We need the top plate that joins a drone's two front arms and tail boom; 100 a year. Datum: where the tube centrelines meet, x right, y forward.

The tubes are 12 mm wide and lie underneath. The arms run 30 degrees forward of the x axis, from 16.4 mm out. M3 bolts pass at (±34.8, 20.1), (±18.4, 10.6), (0, -62.4) and (0, -81.4). Three cover posts stand at (0, 21.6) and (±24, -17). A camera mount hangs at (±15.8, 34).

A circuit board stands on rubber posts at (±16.3, ±16.3). Their M2 screws enter from below, with heads 4 mm wide and 1.6 high. Leads with plugs 4.2 mm thick rise near x = ±23.5, between y = -10 and 8. A radio receiver 19 mm wide is taped on top at (0, -32.7); 2.8 mm holes before and behind it, at (0, -21.8) and (0, -43.6), let a cable tie hold it as well.

Bolts clamp with 250 N. A hard landing lifts an arm with 80 N, 140 mm out. Live boards lie close above and below.

The plate lies between live boards and takes knocks, so I choose polycarbonate: tough and insulating. At 100 a year it is routed from 2.5 mm sheet.

The landing load is the one to check. 80 N at 140 mm, held by bolts at 21.2 and 40.2 mm, pulls the outer bolt with up to 80 x 119 / 19 = 500 N. Under a 5.7 mm head that is about 29 MPa for a moment, half the yield. How far the plate bends between the tubes must be settled by a drop test.

The outline encloses the three tube roots and runs forward in a nose for the camera mount, 84 x 126.5 mm in all. The two front M2 screws fall over the edges of the arms, where their heads would hold the plate off the tubes. All four are therefore sunk from below in recesses 4.5 mm wide and 1.7 deep. Two windows of 5.5 x 19 mm let the plugs through. Inside corners have a 2 mm radius for the cutter.

The model, in CadQuery:

```python
"""Upper centre plate. Its underside is at z = 0, 6 mm above the tubes' centrelines."""

import math
import cadquery as cq

TUBE = 12
PLATE = 2.5
OUTER_CORNER, INNER_CORNER = 0.5, 2  # corners of the routed plates
M2_HOLE, M3_HOLE = 2.2, 3.2
M2_RECESS = (4.5, 1.7)  # counterbore for an ISO 7045 head
BOLT_PITCH = 19
END_MARGIN = 4.8  # from the last bolt to the end of a plate or tube
ARM_ANGLE = 30
ROOT_BOLTS = (40.2 - BOLT_PITCH, 40.2)  # along an arm
BOOM_BOLTS = (-62.4, -62.4 - BOLT_PITCH)
COVER_POSTS = [(0, 21.6), (-24, -17), (24, -17)]
NOSE = (19, 40.3, 26.2)  # half the width at its tip, the tip's y, half the width at its root
DECK_HOLES, DECK_HOLE_D = [(0, -21.8), (0, -43.6)], 2.8
LEAD_WINDOW, LEAD_WINDOW_AT = (5.5, 19), (23.5, -1)  # under each side of the circuit board
FC_HOLE = 16.3
FC_HOLES = [(sx * FC_HOLE, sy * FC_HOLE) for sx in (-1, 1) for sy in (-1, 1)]
MOUNT_Y = 34
MOUNT_BOLT_X = 15.8


def turned(point, angle):
    """A point of the plan, turned about the origin."""
    c, s = math.cos(math.radians(angle)), math.sin(math.radians(angle))
    return point[0] * c - point[1] * s, point[0] * s + point[1] * c


ARM_ANGLES = (180 - ARM_ANGLE, ARM_ANGLE)
FRONT_POSTS = [turned((ROOT_BOLTS[0], 0), a) for a in ARM_ANGLES]
CENTRE_BOLTS = [turned((ROOT_BOLTS[1], 0), a) for a in ARM_ANGLES] + [(0, y) for y in BOOM_BOLTS]
CENTRE_OUTLINE = [turned((ROOT_BOLTS[1] + END_MARGIN, way * TUBE / 2), ARM_ANGLE) for way in (1, -1)] + [(TUBE / 2, BOOM_BOLTS[1] - END_MARGIN)]
MOUNT_BOLTS = [(side * MOUNT_BOLT_X, MOUNT_Y) for side in (-1, 1)]


def at_nose_root(edge):
    """Whether an upright edge is at one of the two inner corners, at the nose's root."""
    return abs(abs(edge.Center().x) - NOSE[2]) < 0.01


half = [NOSE[:2], (NOSE[2], CENTRE_OUTLINE[0][1]), *CENTRE_OUTLINE]
points = [(-x, y) for x, y in half] + half[::-1]

# The plate, with the corners rounded for the router
part = cq.Workplane("XY").polyline(points).close().extrude(PLATE)
part = part.edges("|Z").filter(lambda e: not at_nose_root(e)).fillet(OUTER_CORNER)
part = part.edges("|Z").filter(at_nose_root).fillet(INNER_CORNER)

part = (
    part.faces(">Z").workplane(origin=(0, 0, 0))
    .pushPoints(CENTRE_BOLTS + FRONT_POSTS + COVER_POSTS + MOUNT_BOLTS)
    .hole(M3_HOLE)
    .faces(">Z").workplane(origin=(0, 0, 0))
    .pushPoints(DECK_HOLES)
    .hole(DECK_HOLE_D)
    .faces("<Z").workplane(origin=(0, 0, 0))
    .pushPoints(FC_HOLES)
    .cboreHole(M2_HOLE, *M2_RECESS)
)

lead_windows = (
    cq.Workplane("XY")
    .pushPoints([(side * LEAD_WINDOW_AT[0], LEAD_WINDOW_AT[1]) for side in (-1, 1)])
    .rect(*LEAD_WINDOW)
    .extrude(PLATE)
    .edges("|Z")
    .fillet(INNER_CORNER)
)

result = part.cut(lead_windows)
```
